Two of these posts stand at the back of a delivery robot's frame and tie its three decks, cabins and covers together. Heights are in mm from the post's foot.

- Deck flanges bear on the front face and covers on the back face, 20 apart. The post ends at 580.
- Fore and aft: M5 deck screws at 22, 348 and 568; 3 mm dowels, held in the post, at 12 and 338; M4 cabin screws passing through at 92, 172, 418 and 498; an M4 cover screw passing through at 537; M4 cover screws held by the post at 66 and 291; a 5.7 mm cover peg at 366.
- Sideways: M4 cover screws passing through at 48, 264, 389 and 479.
- Load: about 150 N down, and the full clamping force of every screw.
- The same post must serve left and right.
- 6,000 a year, indoors.

The load of 150 N is slight; the screws decide the section. Most of them squeeze the post between a deck flange, cabin or cover and their own heads, and a thin tube would dent. A solid 20 mm square bar of 6063-T6 fills the space between the two faces and can't be crushed.

It is sawn to 580 mm and drilled in a jig, which keeps all the heights in step. Every hole goes right through on the centre line, so the post fits either side.

Deck screws get 5.5 mm holes and passing M4 screws 4.5 mm. The two held cover screws have M4 threads in the bar itself. Dowel holes are drilled smaller and reamed to 2.98 mm for a press fit, because a drill alone cuts too wide to hold a dowel. So the dowels and not the screws set the height of the two lower decks. The peg has a 6 mm hole. Sideways holes stay at least 18 mm from the fore-and-aft ones.

CAD program (FreeCAD, mm):

```python
"""Rear post. x is forward and z is up from the robot's floor; the post's foot is at z = 266."""

import FreeCAD as App
import Part
from FreeCAD import Vector

X, Y, Z = Vector(1, 0, 0), Vector(0, 1, 0), Vector(0, 0, 1)
DECK_Z = (268, 594)
POST = 20
POST_Z = (266, 846)
DECK_REAR_SCREW = 20
TOP_SCREWS_Z = (818, 834)
SIDE_SCREWS_Z = ((314, 530), (655, 745))
CABIN_SCREW_Z = 209
REAR_SCREWS_Z, REAR_PEG_Z, PEG_D = (332, 557), 632, 6
DOWEL_SEAT = 2.98
DECK_DOWELS_Z = (20.5, 10)
LINER_SCREWS_Z = (90, 170)


REAR_POST_HOLES = ([(X, deck + DECK_REAR_SCREW, 5.5) for deck in DECK_Z] + [(X, TOP_SCREWS_Z[1], 5.5), (X, REAR_PEG_Z, PEG_D), (X, DECK_Z[1] + CABIN_SCREW_Z, 4.5)]
                   + [(X, deck + z, 4.5) for deck in DECK_Z for z in LINER_SCREWS_Z] + [(X, z, 4) for z in REAR_SCREWS_Z]
                   + [(Y, z, 4.5) for level in SIDE_SCREWS_Z for z in level] + [(X, deck + DECK_DOWELS_Z[1], DOWEL_SEAT) for deck in DECK_Z])

bar = Part.makeBox(POST, POST, POST_Z[1] - POST_Z[0], Vector(-POST / 2, -POST / 2, POST_Z[0]))
bar = bar.cut([Part.makeCylinder(d / 2, 2 * POST, Z * z - way * POST, way) for way, z, d in REAR_POST_HOLES])

result = bar
Part.show(result)
```
